This is the outer body of a stacker's fork, which comes down over a fixed support leg. Datum: the fork's top at the carriage's front face, on its centre line. Two forks a truck make 400 a year.

- Load: 7.36 kN, centred 600 mm out.
- With the fork down, its top is 90 mm above the floor.
- The leg is 110 mm wide with its top at 78 mm, and widens to 130 from 490 to 765 mm out.
- Two 80 mm rollers, 80 wide, sit in the leg at 596 and 704 mm, 40 mm above the floor. They rock ±4° about 650.
- Two 15 mm stiffening bars, 69 to 84 mm either side of the centre, are welded inside from 20 mm below the top. Further bars double them at the root.
- A tip piece, 25 mm thick, lies under the top from 920 to 1,150 mm and narrows to 108.
- The fork enters pallets and must not catch on their boards.

Only 12 mm remain between the leg's top and the fork's. A 6 mm top plate uses half of that and leaves 6 mm of air.

The body is a channel, 180 wide and 60 deep, laser-cut from S355 and bent twice with 14 mm inside radius. Its flanges lie against the outsides of the stiffening bars. Alone, the channel would reach about 390 MPa underneath at the carriage, from 7.36 kN × 0.6 m = 4.4 kN·m. It therefore relies on the bars there.

At full rock, a roller's top rises to 83.8 mm, and the plate's underside is at 84. A window 180 × 96 mm in the top lets the rollers come up, even when the loaded fork sags, with 8 mm at each side.

From 860 to 1,020 mm the flanges rise from 60 deep to 31, the underside of the tip piece, so no step meets a pallet board. Beyond that only the top plate goes on, narrowing to 108 mm.

The part in build123d (millimetres):

```python
"""Fork."""

from build123d import *

CUT = Mode.SUBTRACT
BOGIE_X = 650
FORK_L, FORK_W, FORK_H, FORK_T, FORK_R = 1150, 180, 60, 6, 14
FORK_TAPER_X = 1020
FORK_TIP_W = 108
FORK_TIP_T = 25
FORK_RAMP = 160
ROLLER_WINDOW, ROLLER_WINDOW_R = (180, 96), 15  # the load rollers rock up into it


def about(centre, size):
    return centre - size / 2, centre + size / 2


def mirrored(half):
    """The outline that is symmetric about the x axis."""
    return [*half, *((x, -y) for x, y in reversed(half))]


def field(x, y, radius=0, mode=Mode.ADD):
    """In a sketch: the rectangle between these limits."""
    with Locations((sum(x) / 2, sum(y) / 2)):
        w, h = abs(x[1] - x[0]), abs(y[1] - y[0])
        RectangleRounded(w, h, radius, mode=mode) if radius else Rectangle(w, h, mode=mode)


def outline(points, mode=Mode.ADD):
    """In a sketch: the polygon through these points."""
    turning = sum(a[0] * b[1] - a[1] * b[0] for a, b in zip(points, [*points[1:], points[0]]))
    Polygon(*(points if turning > 0 else points[::-1]), align=None, mode=mode)


def block(x, y, z, radius=0, along=Axis.Z, mode=Mode.ADD):
    """A block between limits, its edges along one axis rounded."""
    plane, u, v, w = (Plane.XY, x, y, z) if along == Axis.Z else (Plane.YZ, y, z, x) if along == Axis.X else (Plane.ZX, z, x, y)
    with BuildSketch(plane.offset(min(w))) as section:
        field(u, v, radius)
    extrude(section.sketch, abs(w[1] - w[0]), mode=mode)


def bent(points, t, radius, plane=Plane.XY):
    """The section of a strip t thick that lies left of the line through the points; radius is inside the bends."""
    line = [Vector(*p) for p in points]
    ways = [(b - a).normalized() for a, b in zip(line, line[1:])]
    left = [Vector(-w.Y, w.X) for w in ways]
    back = [p + (a + b) * (t / (1 + a.dot(b))) for p, a, b in zip(line, [left[0], *left], [*left, left[-1]])]
    with BuildSketch(plane) as section:
        outline([(p.X, p.Y) for p in line + back[::-1]])
        for k in range(1, len(line) - 1):
            inner, outer = (back[k], line[k]) if ways[k - 1].cross(ways[k]).Z > 0 else (line[k], back[k])
            fillet(section.vertices().sort_by_distance(inner)[0], radius)
            fillet(section.vertices().sort_by_distance(outer)[0], radius + t)
    return section.sketch


FORK_FLAT = FORK_W / 2 - FORK_T - FORK_R


def fork_tip_section(half):
    """The tapered end of a fork in plan, from this half width."""
    with BuildSketch() as plan:
        outline(mirrored([(FORK_TAPER_X, half), (FORK_L, FORK_TIP_W / 2)]))
    return plan.sketch


half = FORK_W / 2
with BuildPart() as fork:
    extrude(bent([(half, -FORK_H), (half, 0), (-half, 0), (-half, -FORK_H)], FORK_T, FORK_R, Plane.YZ), FORK_TAPER_X)
    extrude(fork_tip_section(FORK_FLAT), -FORK_T)
    with BuildSketch(Plane.XZ):
        outline([(FORK_TAPER_X - FORK_RAMP, -FORK_H), (FORK_TAPER_X, -FORK_H), (FORK_TAPER_X, -FORK_T - FORK_TIP_T)])
    extrude(amount=half, both=True, mode=CUT)
    block(about(BOGIE_X, ROLLER_WINDOW[0]), about(0, ROLLER_WINDOW[1]), (-FORK_T, 0), ROLLER_WINDOW_R, mode=CUT)

result = fork.part
```
